Please design the sheet for a servo motor's stator pack. The pack is 129.5 mm long; we need 1,850,000 sheets a year.

The motor has eight poles and turns at 3000 rpm, so the flux alternates at 200 Hz. All measured from the shaft axis:
- The rotor is 62.8 mm across and needs at least 0.5 mm of running gap.
- The aluminium housing has a 130 mm bore and must hold the pack against 69 Nm, hot, when it has grown 0.10 mm more than the pack.
- Twelve coils, one round each tooth: 30 turns of wire, 1.9 mm over the enamel, in layers of 12, 10, 6 and 2. The outermost turn is centred 57.7 mm out. A needle 4 mm wide lays the wire from the bore.
- Each slot is lined with 0.25 mm film.
- Moulded end caps have six 1.9 mm pegs at radius 61.4 mm, every 60°, in line with teeth. Their radius varies a little with mould shrinkage.

The pack must hold together before winding.

At 200 Hz thin, low-loss sheet pays, so it is M270-35A, 0.35 mm thick, stamped in a progressive die.

- Outside: 130.2 mm, 0.2 mm over the housing's bore, for a shrink fit that stays closed when hot. Bore: 64 mm, for a 0.6 mm gap.
- Teeth: 9 mm wide with parallel sides, so that the coil's layers lie straight.
- Yoke: 5.4 mm at its thinnest beside the slots. Neighbouring teeth's fluxes are a third of a cycle apart, so the yoke between them carries up to 1/√3 of a tooth's peak. To run no denser than the teeth it needs at least 9 / √3 = 5.2 mm.
- Slot mouth: 4.6 mm, which lets the needle through.

Six half-shears, 2 mm across and 0.2 mm high, lock each sheet to the next, so the packs leave the die whole. They sit in the outer end of every second tooth. In every sheet, they would also lock each pack to the one before it. So the first sheet of each pack, one in 370, has 2 mm holes right through in their place, which take the second sheet's half-shears. The program builds both: `first_sheet`, and as `result` the sheet that follows it 369 times.

Behind the other six teeth are radial slots, 2 x 2.6 mm, for the pegs. They centre and clock an end cap however it has shrunk. The flux parts there, so the holes cost little.

CAD program (CadQuery, mm):

```python
"""Stator lamination."""

from math import cos, radians, sin
import cadquery as cq

STATOR_SEAT = 130
SHEET = 0.35
SLOTS, STATOR_BORE = 12, 64
STATOR_SHRINK = 0.2  # 0.16 at the least; heat takes 0.10 of it at full load, and the rest holds 20 times the peak torque
TOOTH_W, TOOTH_ROOT, TOOTH_NECK, TIP_T = 9, 59.5, 34.6, 1
SLOT_MOUTH = 4.6  # for a winding needle 4 wide with a 2.2 bore; the coils leave it a lane of 4.3
LOCK_R, LOCK_D, LOCK_H, LOCKS = 56.5, 2, 0.2, 6  # half-shears, by which the die locks each sheet to the last
PEG_R = 61.4
PEG_D = 2
PEGS = 6
PEG_TRAVEL = 0.6  # their holes are radial slots, which centre and clock a cap however it has shrunk


def turned(x, y, angle):
    a = radians(angle)
    return x * cos(a) - y * sin(a), x * sin(a) + y * cos(a)


def mirrored(side):
    return [*side, *[(x, -y) for x, y in side[::-1]]]


def slot_side():
    """Both ends of a tooth's flank, in the slot that lies along +x."""
    return [turned(r, TOOTH_W / 2, -180 / SLOTS) for r in (TOOTH_NECK, TOOTH_ROOT)]


def slot_corners():
    """The whole slot, open into the bore."""
    return mirrored([(STATOR_BORE / 2 - 1, -SLOT_MOUTH / 2), (STATOR_BORE / 2 + TIP_T, -SLOT_MOUTH / 2), *slot_side()])


SLOT_ANGLES = [360 / SLOTS * (k + 0.5) for k in range(SLOTS)]
LOCK_PLACES = [turned(LOCK_R, 0, 360 / SLOTS + 360 / LOCKS * k) for k in range(LOCKS)]


def lamination():
    sheet = (
        cq.Workplane("XY")
        .circle((STATOR_SEAT + STATOR_SHRINK) / 2)
        .circle(STATOR_BORE / 2)
        .extrude(SHEET)
    )
    slot = cq.Workplane("XY").polyline(slot_corners()).close().extrude(SHEET)
    for a in SLOT_ANGLES:
        sheet = sheet.cut(slot.rotate((0, 0, 0), (0, 0, 1), a))
    pegs = (
        cq.Workplane("XY")
        .polarArray(PEG_R, 0, 360, PEGS)
        .slot2D(PEG_TRAVEL + PEG_D, PEG_D)
        .extrude(SHEET)
    )
    locks = cq.Workplane("XY").pushPoints(LOCK_PLACES).circle(LOCK_D / 2)
    return (
        sheet.cut(pegs)
        .union(locks.extrude(SHEET + LOCK_H))
        .cut(cq.Workplane("XY").pushPoints(LOCK_PLACES).circle(LOCK_D / 2).extrude(LOCK_H))
    )


result = lamination()
```
